Two cable looms enter the electronics box of a food printer, and this part anchors them so that a snag never reaches the plugs. It mounts on an aluminium column whose vertical slot takes M5 nuts; the slot's mouth is 9.2 mm wide and narrows at 45° to 6.2. Measured out from the column's face, a loom 8 mm thick runs at 25 mm and one of 10 mm at 41 mm. Both run level, parallel to that face, through a panel opening 12 mm high whose inner side lies 10 mm in front of the slot's centre line. Each is held by a nylon P-clip, 10 wide with a 1.2 mm band, whose screw stands 8 mm beyond the loom's outer side. If the 10 mm loom catches while the gantry drives, it pulls with up to 50 N. The yearly need is 100.

A snag pulls the arm sideways, so the arm's width has to do the work. I make it 60 long, 16 wide and 10 thick. With 50 N at 41 mm, its root sees 2,050 N mm on a modulus of 10 x 16² / 6 = 427 mm³, or about 5 MPa. I print it in PETG on its side, so that the layers run along the arm.

One M5 screw in a 5 mm foot, 18 mm below the arm's top, holds it. The foot takes the twist and is the weak spot, at about 2,050 / (0.27 x 16 x 5²) = 19 MPa. The same pull would turn the bracket about that screw, so a tapered key on the back sits in the slot's mouth with 0.3 mm of play a side.

The arm's top lies 6 mm below the middle of the panel's opening, which lets both looms pass straight through. Two 3.4 mm pilot holes, at 13 and 54 mm, take tapping screws for the clips.

CAD program (build123d, mm):

```python
"""Loom bracket. Carries a P-clip for each loom just inside the box's slot; its key sits in the column's slot. The origin lies on the column's back."""

from collections import namedtuple
from build123d import *

CLEAR = {2.2: 2.5, 2.5: 2.9, 2.9: 3.2, 3: 3.4, 4: 4.5, 5: 5.5}  # clearance holes
PILOT = {2.2: 1.85, 2.9: 2.4, 4.2: 3.4}  # pilot holes for tapping screws
P_CLIP_REACH = 8
RED_LOOM, BLACK_LOOM = 10, 8
RAIL_H = 40
COLUMN_FACE = 58
COLUMN_BACK = COLUMN_FACE + RAIL_H
LOOM_X = (123, 139)
LOOM_ARM = (60, 16, 10)
LOOM_FOOT = (5, 25)
LOOM_SCREW = 18
ADD, CUT = Mode.ADD, Mode.SUBTRACT
X = Vector(1, 0, 0)
Z = Vector(0, 0, 1)
Bore = namedtuple("Bore", "at way d depth tap sink ream", defaults=(False, 0, False))


def peg(at, way, d, length, mode=ADD):
    """A cylinder from a point along a direction."""
    with Locations(Plane(at, z_dir=way)):
        Cylinder(d / 2, length, align=(Align.CENTER, Align.CENTER, Align.MIN), mode=mode)


def bore(holes):
    """Plain, tapped, reamed and countersunk holes."""
    for hole in holes:
        peg(hole.at, hole.way, hole.d, hole.depth, CUT)
        if hole.sink:
            with Locations(Plane(hole.at, z_dir=hole.way)):
                Cone(hole.sink / 2, hole.d / 2, (hole.sink - hole.d) / 2, align=(Align.CENTER, Align.CENTER, Align.MIN), mode=CUT)


def prism(plane, corners, length, mode=ADD):
    """A polygon on a plane, extruded along the plane's normal."""
    with BuildSketch(plane) as outline:
        Polygon(*corners, align=None)
    extrude(outline.sketch, length, dir=plane.z_dir, mode=mode)


LOOM_SCREW_X = (LOOM_X[0] - BLACK_LOOM / 2 - P_CLIP_REACH, LOOM_X[1] + RED_LOOM / 2 + P_CLIP_REACH)

(length, width, thick), (foot, drop) = LOOM_ARM, LOOM_FOOT
with BuildPart() as loom_bracket:
    prism(Plane.XZ.offset(-width / 2), [(0, 0), (length, 0), (length, -thick), (foot + 2, -thick), (foot, -thick - 2), (foot, -drop), (0, -drop)], width)
    prism(Plane.XY.offset(-thick), [(0, -4.3), (0, 4.3), (-1.4, 2.9), (-1.4, -2.9)], thick)
    bore([Bore((0, 0, -LOOM_SCREW), X, CLEAR[5], foot)] + [Bore((x - COLUMN_BACK, 0, 0), -Z, PILOT[4.2], thick) for x in LOOM_SCREW_X])

result = loom_bracket.part
```
